Each phase of a transformer's windings stands on eight identical supports, which rest on the steel clamps of the bottom yoke.

- Height from the clamps' top faces to the underside of the coil's end ring: 51.5 mm.
- Above the ring are two windings, at radii of 113 to 141 mm and 153 to 191 mm from the limb's axis. Each support must bear under both. The ring's own radius is 205 mm. Over the two supports that lie square to the clamp's edge, all three bulge outward: measured from the core's middle plane, the inner winding ends there at up to 150.5 mm, the outer one begins at up to 172 mm and ends at up to 210 mm, and the ring ends at up to 224 mm.
- The ring has oil slots that must stay open. The land between them is 20.2 mm wide at its narrowest.
- The clamp's flange lies 102 to 165.5 mm from the core's middle plane. Two of the eight lie square to its outer edge and overhang it, starting 128 mm from the plane. The other six lie aslant and overhang one edge or the other by up to 16 mm.
- Load: pressing screws 31.2 kN and weight 2.1 kN a phase, so 4.2 kN each. Short-circuit thrust is still to be tested.
- The clamps are earthed, the windings live at 10 kV.
- Hot oil; 7200 a year.

With 7200 a year and a plain job, the support is a plain block, sawn to length from strip: 64 x 20 x 51.5 mm. Densified wood insulates the windings from the earthed clamps, stands hot oil and bears pressure across its faces.

The height fills the space between clamp and ring. The width of 20 mm just fits the 20.2 mm land, so no oil slot is covered; a wider block would throttle the coil's cooling.

The length lies outward from the limb. 64 mm bridges the 12 mm between the two windings, up to 21.5 mm where they bulge, and bears under both, so neither hangs on the ring alone.

Where a block lies square to the flange's edge, 165.5 - 128 = 37.5 mm of it still rests on steel. There the mean pressure is 4200 / (37.5 x 20) = 5.6 MPa. But the load's middle lies 128 + 32 = 160 mm from the plane, only 5.5 mm inside the edge, so the pressure crowds into the last 3 x 5.5 = 16.5 mm and peaks at 2 x 4200 / (16.5 x 20) = 25.5 MPa. That is the highest of the eight places, and well within the 100 MPa or so that this wood bears. The short-circuit thrust comes on top.

CAD program (FreeCAD, mm):

```python
"""Pressure block, centred on the origin; x runs outward from the limb, z up."""

import FreeCAD as App
import Part
from FreeCAD import Vector

CHANNEL_H = 120.65
PLATE = 6.35
FLOOR = CHANNEL_H + PLATE
STEPS = ((210, 46), (195, 90), (180, 116), (160, 142), (135, 166), (110, 184), (80, 198))  # strip's width, stack over it
STRIP = STEPS[0][0]
WINDOW_H = 620
PAD_H = 8
FOOT_Z, SOLE = FLOOR + PAD_H, 30.5
LOW_YOKE_Z = FOOT_Z + SOLE + STRIP / 2
TOP_YOKE_Z = LOW_YOKE_Z + STRIP + WINDOW_H
CORE_Z = (LOW_YOKE_Z + TOP_YOKE_Z) / 2
CLAMP_H = 127
LV_H = 560
RING_T = 20
COIL_H = LV_H + 2 * RING_T
BLOCK_L = 64
BLOCK_W = 20
BLOCK_H = TOP_YOKE_Z - CLAMP_H / 2 - CORE_Z - COIL_H / 2
x = BLOCK_L
y = BLOCK_W
z = BLOCK_H

piece = Part.makeBox(x, y, z, Vector(-x / 2, -y / 2, -z / 2))

result = piece
Part.show(result)
```
